A pushrod turns each tail surface of our model aircraft through a small lever on the foam. One design must serve both surfaces: one is 3 mm thick, the other 4 mm.

Datum: the hinge line, on the face where the lever stands. Hinge tape covers the first 9.5 mm aft. The foam has two 3 mm holes, 14.5 and 23.5 mm aft. On its far side lies a 1.2 mm plate with the same holes. Glue joins lever, foam and plate.

The pushrod's connector has a 1.5 mm pin, parallel to the hinge, with 1.9 mm between its shoulder and its retainer. It must act straight above the hinge line. The servo's arm has an 11.5 mm radius and may turn 50 degrees each way; the surface must reach 30 degrees. A stalled servo, at 0.18 N·m, pushes with 16 N at mid-travel, and with more as its arm turns.

Yearly need: 100.

The servo sets the height. For 30 degrees at the surface from 50 degrees at the arm, the lever may be at most 11.5 × sin 50° / sin 30° = 17.6 mm long. I take 17 mm, which gives nearly the most torque that the travel allows.

The base is 8 × 16 × 1.2 mm and starts 11 mm aft, clear of the tape. From it a 1.6 mm blade leans forward, so that its eye stands over the hinge line and the throw is equal both ways. The connector keeps 0.3 mm of play. The 1.7 mm hole turns freely on the pin and has small chamfers.

Just above the base the blade is about 8.2 mm wide, measured square to its lean. A stalled servo's 16 N, 12.6 mm higher up, bends it there with about 11 MPa at mid-travel. Full throw is worse. With the surface at 30 degrees the arm has turned 48, and the push is 0.18 / (0.0115 × cos 48°) = 23 N. With the eye swung aft it acts 18.3 mm from that section, and the stress is about 24 MPa, half of what sintered PA12 bears.

Two 2.6 mm pegs reach 5.2 mm down. They end flush behind the thick foam and stand out 1 mm behind the thin. I sinter it in PA12 with the blade flat, so the layers do not cross the load.

CAD program (build123d, mm):

```python
"""Control horn. Its origin is on the hinge line, on the face that it stands on."""

import math
from build123d import *

LEAD_IN = 0.4
FIN_T = 4
HORN_REACH = 17
HORN_T = 1.6
HORN_EYE_R = 2.6
HORN_HOLE = 1.7
HORN_BASE = (8, 16, 1.2)
HORN_BASE_AFT = 19
HORN_PEGS = 9
PEG_D = 2.6
DOWN = (Align.CENTER, Align.CENTER, Align.MAX)


def sin(degrees):
    return math.sin(math.radians(degrees))


def cos(degrees):
    return math.cos(math.radians(degrees))


def flared_hole(centre, along, d, length, flare):
    """A hole with a 45 degree mouth at each end."""
    with BuildPart() as part:
        with BuildSketch(Plane.XZ):
            Polygon((0, 0), (d / 2, 0), (d / 2, length / 2 - flare), (d / 2 + flare, length / 2), (0, length / 2), align=None)
        revolve(axis=Axis.Z)
        mirror(about=Plane.XY)
    return Plane(Vector(centre), z_dir=along).location * part.part


def peg_holes(x):
    return [(x, -HORN_BASE_AFT + way * HORN_PEGS / 2) for way in (1, -1)]


w, length, t = HORN_BASE
with BuildPart() as part:
    with BuildSketch():
        with Locations((0, -HORN_BASE_AFT)):
            RectangleRounded(w, length, 2)
    extrude(amount=t)
    with BuildSketch(Plane.YZ):
        Polygon((-HORN_BASE_AFT - length / 2 + 1, t), (-HORN_BASE_AFT + length / 2 - 1, t), (HORN_EYE_R * cos(45), HORN_REACH - HORN_EYE_R * sin(45)),
                (-HORN_EYE_R * cos(55), HORN_REACH + HORN_EYE_R * sin(55)), align=None)
        with Locations((0, HORN_REACH)):
            Circle(HORN_EYE_R)
    extrude(amount=HORN_T / 2, both=True)
    add(flared_hole((0, 0, HORN_REACH), (1, 0, 0), HORN_HOLE, HORN_T, LEAD_IN / 2), mode=Mode.SUBTRACT)
    with Locations(*peg_holes(0)):
        Cylinder(PEG_D / 2, FIN_T + t, align=DOWN)

result = part.part
```
